An underwater camera looks out through an acrylic pane, and this piece keeps the pane on its seal. Dimensions are from the pane's centre and from its seat in the hull.

- Pane: 49 × 77 mm, 8.2 mm thick, in a recess 49.8 × 77.8 mm with corners R6.4. Open notches clear the six spacers, and take away the pane's four corners.
- Six M3 pan head screws at (±19, ±33.5) and (±21, 0), each through a spacer 4.5 mm in diameter that ends 9 mm above the seat.
- A silicone gasket, 1 mm thick and of 40 Shore A, lies between this piece and the pane, and is to be squeezed to 0.8 mm all round.
- The camera's view, 31 × 58 mm, stays open.
- Sea water to 50 m, which itself presses the pane inward. On deck, gas in the hull can press it outward with up to 0.7 bar, at which the relief valve opens, on the 35 × 62 mm inside the seal.
- 150 a year.

Water seats the pane, so in a dive the frame only has to squeeze the gasket evenly and survive the sea. On deck it must also hold the pane against gas in the hull: 0.07 MPa on 35 × 62 mm is about 150 N, or 25 N a screw. Spread along some 180 mm of gasket that is 0.85 N/mm, which by itself bends an end bar, 38 mm between screws, by 0.05 mm at most. The frame is laser cut from 2 mm stainless 316 sheet, which needs no coating and no tool.

The spacers set its height: 9 mm less the 8.2 mm pane leaves 0.8 mm for the gasket, however hard the screws are driven. The outline is as wide and high as the pane, 49 × 77 mm, and its R6 corners suit the recess's R6.4, so it drops into the same recess.

Bars 3.5 mm wide leave most of the pane clear. Round each 3.4 mm hole the bar swells to an ear of 4.2 mm radius, which gives the screw head and the spacer something to bear on. The middle ears reach in to 16.8 mm from the centre, outside the view's 15.5 mm. The end bars have the longest free span, about 30 mm between ears, so the gasket's squeeze should be checked there first. Squeezed by a fifth, the gasket can push back with nearly 2 MPa, or 7 N/mm on a 3.5 mm bar. That bows an end bar outward by some 0.06 mm if the screws hold its ends square, and by 0.16 mm if they don't, so midway the gasket stays thicker than 0.8 mm: as drawn, the frame misses the squeeze all round. It must be cut from 3 mm sheet instead, which brings the bow down to between 0.02 and 0.08 mm; the 16 mm screws then still reach 4 mm into the hull.

The part in FreeCAD (millimetres):

```python
"""Window frame, about the pane's centre. z = 0 is its underside, 9 mm above the pane's seat, and z points outward."""

import math
import FreeCAD as App
import Part
from FreeCAD import Vector


def pairs(points):
    """Each point and its twin on the other side of x = 0."""
    return [(way * x, y) for x, y in points for way in (1, -1)]


WINDOW_W = 49
WINDOW_H = 77
WINDOW_R = 6
FRAME_T, FRAME_BAR, FRAME_EAR_R = 2, 3.5, 4.2
CORNER_SCREWS, MIDDLE_SCREWS = pairs([(19, 33.5), (19, -33.5)]), pairs([(21, 0)])
WINDOW_SCREWS = CORNER_SCREWS + MIDDLE_SCREWS
CLEAR = {2: 2.4, 2.5: 2.9, 3: 3.4, 4: 4.5, 5: 5.5, 6: 6.6}


def plate(w, h, t):
    return Part.makeBox(w, h, t, Vector(-w / 2, -h / 2, 0))


def round_upright(shape, r):
    """Fillet every edge that runs along z."""
    return shape.makeFillet(r, [e for e in shape.Edges if e.BoundBox.ZLength > 1])


thickness = FRAME_T
hole = CLEAR[3]

opening = plate(WINDOW_W - 2 * FRAME_BAR, WINDOW_H - 2 * FRAME_BAR, thickness)
for x, y in WINDOW_SCREWS:
    # the ear's seam points outward, clear of the opening
    ear = Part.makeCylinder(FRAME_EAR_R, thickness)
    ear.Placement = App.Placement(Vector(x, y, 0), App.Rotation(Vector(0, 0, 1), math.degrees(math.atan2(y, x))))
    opening = opening.cut(ear)
opening = round_upright(opening, 1)

frame = round_upright(plate(WINDOW_W, WINDOW_H, thickness), WINDOW_R).cut(opening)
for x, y in WINDOW_SCREWS:
    frame = frame.cut(Part.makeCylinder(hole / 2, thickness, Vector(x, y, 0)))

result = frame
Part.show(result)
```
